- Stiffens the right-angled corners of a drone's welded landing frame, so that a sideways landing doesn't work the tube joints alone.
- One part for three kinds of corner: 28 mm leg to 25 mm rail, 22 mm strut to 30 mm skid, and 22 mm to 25 mm tube. Tube walls are 2 to 3 mm, in 6061 aluminium.
- Datum: the point where the two tubes' facing sides meet. A weld bead already runs through it.
- It lies in the plane of the two tube axes and joins both tubes.
- Each leg has a single 3 mm vent, which lets hot gas out while the leg's ends are welded shut. The top end is welded after the gussets. On two of the four legs the vent is in the crest that faces the rails, 21 mm above the lower rail's datum.
- Sixteen in each aircraft, 800 a year, outdoors.

A flat web in the plane of both tubes takes the corner's bending as push and pull along its edges. It touches each tube along its crest, so the tubes' diameters don't matter and one shape fits all three corners.

I laser-cut it from 3 mm 6061-T6, the same alloy as the tubes and about as thick as their walls, so that both sides of the weld heat alike. Each leg is 50 mm long, which moves the most strained section away from the tube joint.

The inner corner is cut off 10 mm along each leg, to clear the bead already there. The outer ends are 5 mm blunt: a sharp tip would melt away under the torch, and the bead can turn round a blunt one. Tumbling takes the edges off before welding and paint.

The gusset covers the leg's crest from 10 to 50 mm above the lower rail, and on two of the four legs a vent at 21 mm would be shut. Gas trapped in the leg would then blow through the last weld, at its top. So I've asked the leg's designer to move the vent 60 mm up on all four, before any leg is drilled. At 81 mm above the rail it stays open, and the gusset keeps its full edge on the leg.

CAD program (OpenSCAD, mm):

```openscad
// Square gusset.

$fn = 96;

GUSSET = [50, 3, 5];  // leg, thickness, blunt ends

angle = 90;
leg = GUSSET[0];

function polar(r, a) = [r * cos(a), r * sin(a)];

function turned(x, y, a) = [x * cos(a) - y * sin(a), x * sin(a) + y * cos(a)];

// A web in the corner between two tubes, clipped at the weld and blunt at its ends.
module gusset_outline(angle, leg) {
    blunt = GUSSET[2];
    polygon([
        [2 * blunt, 0],
        [leg, 0],
        [leg, blunt],
        turned(leg, -blunt, angle),
        polar(leg, angle),
        polar(2 * blunt, angle)
    ]);
}

linear_extrude(height = GUSSET[1], center = true)
    gusset_outline(angle, leg);
```
